- Fixed back wall of a control cabinet. It also carries the plate with the electrical units.
- Bay: 620 mm between uprights, 550 mm high. The wall goes in from behind, with its coat on.
- Datum: middle of the outer face; x to the right seen from outside, z up.
- Uprights: M6 hammer nuts sit in their inner sides, 20 mm in from the outer face, at z ±255.
- Equipment plate: four M5 standoffs at x ±238, z -140 and 190. With its units it weighs about 12 kg, some 60 mm out from the wall.
- Mains cord: M20 gland at (-140, -247).
- Protective earth: M5 stud at (-220, -247).
- Dry room; 40 a year, one to a cabinet.

The screws sit in the sides of the bay, so the wall has to turn inward to meet them. That makes it a folded pan: 1.5 mm DC01, laser-cut, bent and powder-coated.

The side legs are 30 mm deep, which puts their 6.6 mm holes at 20 mm with metal to spare. Top and bottom need only 12 mm for stiffness. I make the pan 619.2 mm wide: a coated wall then slides into the 620 mm bay, and the screws draw the legs home. In height, 546 mm leaves 2 mm at each end.

The equipment's 118 N, 60 mm out, make 7.1 N m. Over the 330 mm between the rows of standoffs that is only 21 N of pull, shared by two. Pressed standoffs in 7.1 mm holes take it. The gland gets 20.2 mm, and the earth stud's clinch nut 6.4 mm.

The model, in CadQuery:

```python
"""Rear panel."""

import math

import cadquery as cq

CLEARANCE = {3: 3.4, 4: 4.5, 5: 5.5, 6: 6.6, 8: 9}  # ISO 273 medium
CLINCH = {3: (4.2, 6.3, 1.5), 4: (5.4, 7.9, 2), 5: (6.4, 8.7, 2), 6: (8.7, 11, 4)}  # shank, body, height
STANDOFF = {3: 4.2, 5: 7.1}
CABINET = 700  # square in plan
PROFILE = 40  # 40 x 40, slot 8
POST_LENGTH = 630
BAY, BAY_HEIGHT = CABINET - 2 * PROFILE, POST_LENGTH - 2 * PROFILE
SLOT = PROFILE / 2  # a slot's distance from the edge
PANEL_T = 1.5
DOOR_GAP = 2
DOOR_LEG = 12
PANEL_LEG = 30
PAN = BAY - 0.8
DOOR_HEIGHT = BAY_HEIGHT - 2 * DOOR_GAP
PANEL_SCREWS_Z = (-255, 255)
MOUNTING_Z = 25
MOUNTING_SCREWS = [(x, z) for x in (-238, 238) for z in (MOUNTING_Z - 165, MOUNTING_Z + 165)]
MAINS_GLAND_AT = (-140, -247)
EARTH_STUD_AT = (-220, -247)

RELIEF = 0.5
FLAT_WIDTH = PAN - 4 * PANEL_T
FLAT_HEIGHT = DOOR_HEIGHT - 4 * PANEL_T


def flange(plane, leg, length):
    """A leg bent up square, inside radius t; the plane's x points out of the sheet, its y along the leg."""
    t = PANEL_T
    s = math.sqrt(0.5)
    return (
        cq.Workplane(plane)
        .moveTo(0, 0)
        .threePointArc((2 * t * s, 2 * t * (1 - s)), (2 * t, 2 * t))
        .lineTo(2 * t, leg)
        .lineTo(t, leg)
        .lineTo(t, 2 * t)
        .threePointArc((t * s, 2 * t - t * s), (0, t))
        .close()
        .extrude(length / 2 - RELIEF, both=True)
    )


side = flange(cq.Plane((FLAT_WIDTH / 2, 0, 0), (1, 0, 0), (0, 0, 1)), PANEL_LEG, FLAT_HEIGHT)
top = flange(cq.Plane((0, 0, FLAT_HEIGHT / 2), (0, 0, 1), (-1, 0, 0)), DOOR_LEG, FLAT_WIDTH)

panel = (
    cq.Workplane("XY")
    .box(FLAT_WIDTH, PANEL_T, FLAT_HEIGHT, centered=(True, False, True))
    .union(side)
    .union(side.mirror("YZ"))
    .union(top)
    .union(top.mirror("XY"))
)

panel_screws = (
    cq.Workplane("YZ")
    .pushPoints([(SLOT, z) for z in PANEL_SCREWS_Z])
    .circle(CLEARANCE[6] / 2)
    .extrude(BAY / 2, both=True)
)

result = (
    panel.cut(panel_screws)
    .copyWorkplane(cq.Workplane("XZ"))
    .pushPoints(MOUNTING_SCREWS)
    .circle(STANDOFF[5] / 2)
    .cutBlind(-PANEL_T)
    .pushPoints([MAINS_GLAND_AT])
    .circle(20.2 / 2)
    .cutBlind(-PANEL_T)
    .pushPoints([EARTH_STUD_AT])
    .circle(CLINCH[5][0] / 2)
    .cutBlind(-PANEL_T)
)
```
